- Return spring for the last joint of an artificial little finger. It also keeps the joint from coming apart, and must be replaceable by hand.
- Datum: the joint's middle plane; the part lies along the pivot axis.
- The inner link holds its middle 2.4 mm in a slot of 4.6 × 2.1 mm. Beside that it is free in 5 mm bores.
- The outer link's two cheeks hold it from 5.2 mm outward, in seats of 4.6 × 2.1 mm. On the entry side the seat widens to 6.6 mm between 5.3 and 7.1 mm.
- Two 7.4 mm collars on the inner link, from 3.1 to 4.5 mm, turn in grooves in the cheeks and bear the joint's loads. The grooves are open on one side; the part keeps the collars from sliding out.
- Nothing may stand out of the finger, which is 14.6 mm wide here.
- The middle slot is turned 24° against the seats when the joint is open, and 104° when it is shut.
- It must hold the joint open against 4 N mm. Shutting it may cost 10 N in a line on a 6.9 mm arm.
- Sweat; 5 a year.

A strip that twists does both jobs: it springs the joint open and ties the two links together. TPU of 85 Shore A stands the large twist.

The strip is 4.4 × 2 mm, so it slides through the seats. About 4 mm is free on each side of the middle slot. With a shear modulus near 5 MPa, 24° gives 2 × 5 × 8 × 0.42 / 4 ≈ 8 N mm, twice what the finger needs. At 104° it is about 36 N mm, or 5 N in the line. Both are to be tested.

At 14.2 mm long it stays inside the finger once its head is home. One end has a head, 7 mm wide and 1.3 mm long, which the 6.6 mm seat squeezes by 0.4 mm. Only the head holds it, so it goes in and out by hand. The other end has 0.7 mm chamfers to find the slots.

The outline is flat, so it is routed from 2 mm sheet, with 0.8 mm rounds in the inner corners for the cutter. With a head 1.8 mm long, which fills the wide part of the seat, these rounds would catch the edge where the 4.6 mm seat widens, 0.4 mm before the head is home. Unless the rubber were forced, the head would then stand 0.2 mm out of the finger. At 1.3 mm long, the head leaves the rounds clear of that edge by just under 0.1 mm. The seat squeezes about 1.2 mm of the head's length, where the longer head would give it 1.7 mm, so whether it holds is to be tested.

The model, in CadQuery:

```python
"""Short hinge block. X = 0 is the joint's middle plane; the pivot axis runs along X at Z = 1, half way up the strip."""

import cadquery as cq

BLOCK_HEAD_W, BLOCK_HEAD_L = 7, 1.3  # short, so that the rounds before it clear the edge where the seat widens
BLOCK_W, BLOCK_T, BLOCK_LEAD, BLOCK_ROUNDS = 4.4, 2, 0.7, (0.8, 0.4)
BLOCK_LENGTHS = {"Long": 18.4, "Medium": 16.4, "Short": 14.2}
size = "Short"

half = BLOCK_LENGTHS[size] / 2
head = cq.Workplane("XY").center(half - BLOCK_HEAD_L / 2, 0).rect(BLOCK_HEAD_L, BLOCK_HEAD_W).extrude(BLOCK_T)

result = (
    cq.Workplane("XY")
    .rect(2 * half, BLOCK_W)
    .extrude(BLOCK_T)
    .edges("|Z and <X")
    .chamfer(BLOCK_LEAD)
    .union(head)
    .edges("|Z")
    .filter(lambda e: e.Center().x > 0 and abs(e.Center().y) < BLOCK_W / 2 + 0.01)
    .fillet(BLOCK_ROUNDS[0])
    .edges("|Z")
    .filter(lambda e: abs(e.Center().y) > BLOCK_HEAD_W / 2 - 0.01)
    .fillet(BLOCK_ROUNDS[1])
)
```
